The control gear of a workshop machine is wired on the bench and then put into its cabinet in one piece. This part carries it. Datum: its centre, seen from the front.

- The cabinet's door opening is 330 wide and 430 high.
- It is held by M6 screws on four standoffs, 12 mm long, at x ±150, y ±202. The standoffs are pressed into thin sheet and may be slightly out of place.
- Three inverters and a mains filter: M4 screws at x −96, 0, 76 and 138, each at y 45 and 187.
- Two mounting rails: M4 screws at x ±135, y −30 and −145.
- The gear weighs about 6 kg. The inverters and filter need good metal contact to earth over their backs.
- No access from behind once fitted. Sixty a year.

The door opening sets the outline. At 326 × 424 mm the panel passes straight through with 2 to 3 mm on each side, so the wired gear need not be tipped in.

Paint would insulate the inverters and filter from earth, so I use galvanised sheet and leave it bare. Two millimetres is stiff enough for 6 kg on four supports, and thick enough to hold pressed-in nuts.

Nobody can reach behind the fitted panel, so each of the twelve M4 places gets a 5.4 mm hole for such a nut. The nuts stand 2 mm out at the back, well within the 10.5 mm gap (the standoffs' 12 mm less the 1.5 mm sheet they are pressed into), and devices can be changed from the front.

The four corner holes are 7.5 mm for M6 screws, which takes up the standoffs' error. The laser cuts outline and holes together, so no drilling is left.

The part in CadQuery (millimetres):

```python
"""Mounting panel."""

import cadquery as cq

PANEL = (326, 424, 2)
PANEL_HOLES = (300, 404)
DIN_ROWS = (-30, -145)
DIN_HOLES = 270
INVERTER_ROW = 116
SIDES = (-1, 1)
CLINCH = {3: (4.2, 6.3, 1.5), 4: (5.4, 7.9, 2), 5: (6.4, 8.7, 2)}  # self-clinching nuts: hole, body and its height

INVERTERS = {"Lift inverter": (-96, (108, 128, 140)), "Tilt inverter": (0, (68, 128, 118)), "Turn inverter": (76, (68, 128, 118)), "Mains filter": (138, (44, 128, 50))}


def drive_holes(x, sizes):
    return [(x, INVERTER_ROW + s * (sizes[1] / 2 + 7)) for s in SIDES]


def gear_holes():
    return [p for x, sizes in INVERTERS.values() for p in drive_holes(x, sizes)] + [(s * DIN_HOLES / 2, y) for y in DIN_ROWS for s in SIDES]


result = (
    cq.Workplane("XY")
    .box(*PANEL, centered=(True, True, False))
    .edges("|Z")
    .fillet(5)
    .faces(">Z")
    .workplane(origin=(0, 0, 0))
    .rarray(*PANEL_HOLES, 2, 2)
    .hole(7.5)
    .faces(">Z")
    .workplane(origin=(0, 0, 0))
    .pushPoints(gear_holes())
    .hole(CLINCH[4][0])
)
```
